Beside the aft frame of a flooded robot hull there is room for lift, but a sealed electronics tube ends in the same place and all its cables leave there. Design the block that shares this space. In mm: x outward from the centreline, y aft, z up.

- Frame plate: outer face x = 92. Skin: 198 inner radius about z = 95. Block between y = 962 and 1182, z = 6 and 211.
- Tube cap: centre y = 1056, z = 100; 164 across, 12 thick on the plate.
- Cable glands within 53 of that centre, out to x = 129. Cables of 6 turn up at x = 146 and go inboard near z = 200; one of 8 on the centre reaches x = 157.
- Two 8 mm posts cross the block at y = 969, z = 87 and 103.
- M5 threads in the plate at y = 1160, z = 24 and 148.
- Oil must drain out when the robot is lifted.
- Explosive vapour; 20 a year.

Most of the shape is hollowing. I start from a full block of closed-cell PVC foam that follows the skin, and mill it from the inboard face in steps, each only as deep as what stands there.

A 168 mm round recess, 20 mm deep, clears the tube's cap. A bay 120 mm wide goes out to x = 152 for glands and the 6 mm cables, and stays open at the top where they turn inboard. Only a 60 mm strip goes on to x = 164, for the thicker cable. At the top edge the bay leaves about 8 mm of foam, most of which the skin backs.

A 50 mm channel runs from the bay down through the bottom and drains it. By the two posts, the cap's recess would leave a fragile sliver, so a pocket removes it.

The fixing holes are 8.5 mm, for sleeves that carry the screws' pull, with 16 mm counterbores to x = 171. Antistatic paint seals the foam.

The part in FreeCAD (millimetres):

```python
"""Port aft float."""

import math
import FreeCAD as App
import Part
from FreeCAD import Vector

SIDES = (1, -1)  # port, starboard
HULL_R, AXIS_Z, SKIN_T = 200, 95, 2
FLOAT_R = HULL_R - SKIN_T
STERN = 1309
AFT_STRIP_SCREWS, STRIP_SCREW_Z = (969, 1300), 8
KEEL_T = 6
FRAME_T = 10
CHEEK_IN = 82
CHEEK_OUT = CHEEK_IN + FRAME_T
BULKHEAD_Y = (482, 962, STERN - FRAME_T)  # front faces
SEAM_Z = 211
SIDE_SEAM = 1182
SIDE_SEAT_X = 171
FLOAT_BORE = 16
FLOAT_HOLE = 8.5
SIDE_SCREWS = [(252, 169), (348, 169), (925, 172), (1160, 148), (1160, 24), (1250, 148), (1250, 24)]  # y, z
TUBE_AT = (1056, 100)
TUBE_CAP_D = 164
TUBE_CAP_T = 12
CABLE_BAY_X = 152
DRAIN_W = 50


def window(y, z, width, height, depth, radius=12):
    """A block with rounded corners, centred on y and z, from x = 0 to that depth."""
    block = Part.makeBox(depth, width, height, Vector(0, y - width / 2, z - height / 2))
    corners = [e for e in block.Edges if e.BoundBox.XLength > depth / 2 and e.BoundBox.YLength < 1 and e.BoundBox.ZLength < 1]
    return block.makeFillet(radius, corners)


def drill(y, z, d, x0, x1):
    return Part.makeCylinder(d / 2, x1 - x0, Vector(x0, y, z), Vector(1, 0, 0))


def side_float(y0, y1):
    """A block on the port cheek, between two stations."""
    def hull_point(z):
        return Vector(math.sqrt(FLOAT_R**2 - (z - AXIS_Z)**2), y0, z)

    low, high = hull_point(KEEL_T), hull_point(SEAM_Z)
    inner_low, inner_high = Vector(CHEEK_OUT, y0, KEEL_T), Vector(CHEEK_OUT, y0, SEAM_Z)
    section = Part.Wire([
        Part.LineSegment(inner_low, low).toShape(),
        Part.Arc(low, hull_point(AXIS_Z), high).toShape(),
        Part.LineSegment(high, inner_high).toShape(),
        Part.LineSegment(inner_high, inner_low).toShape(),
    ])
    block = Part.Face(section).extrude(Vector(0, y1 - y0, 0))

    for y, z in SIDE_SCREWS:
        if y0 < y < y1:
            block = block.cut(drill(y, z, FLOAT_BORE, SIDE_SEAT_X, HULL_R))
            block = block.cut(drill(y, z, FLOAT_HOLE, 0, HULL_R))
    for y in AFT_STRIP_SCREWS:
        if y0 < y < y1:
            for side in SIDES:
                block = block.cut(drill(y, AXIS_Z + side * STRIP_SCREW_Z, FLOAT_HOLE, 0, HULL_R))
    return block


def make_port_aft_float():
    y, z = TUBE_AT
    r = TUBE_CAP_D / 2 + 2
    cap_x = CHEEK_OUT + TUBE_CAP_T + 8
    block = side_float(BULKHEAD_Y[1], SIDE_SEAM)
    block = block.cut(drill(y, z, 2 * r, CHEEK_OUT, cap_x))
    block = block.cut(window(BULKHEAD_Y[1], AXIS_Z, 60, 40, cap_x, 11))  # the pillars stand close to the tube's cap
    block = block.cut(window(y, z + 60, 120, 240, CABLE_BAY_X, 59))  # room for glands and cables
    block = block.cut(window(y, z + 25, 60, 120, CABLE_BAY_X + 12, 20))
    block = block.cut(window(y, 0, DRAIN_W, 2 * z, CABLE_BAY_X))  # drains the bay
    return block.removeSplitter()


result = make_port_aft_float()
Part.show(result)
```
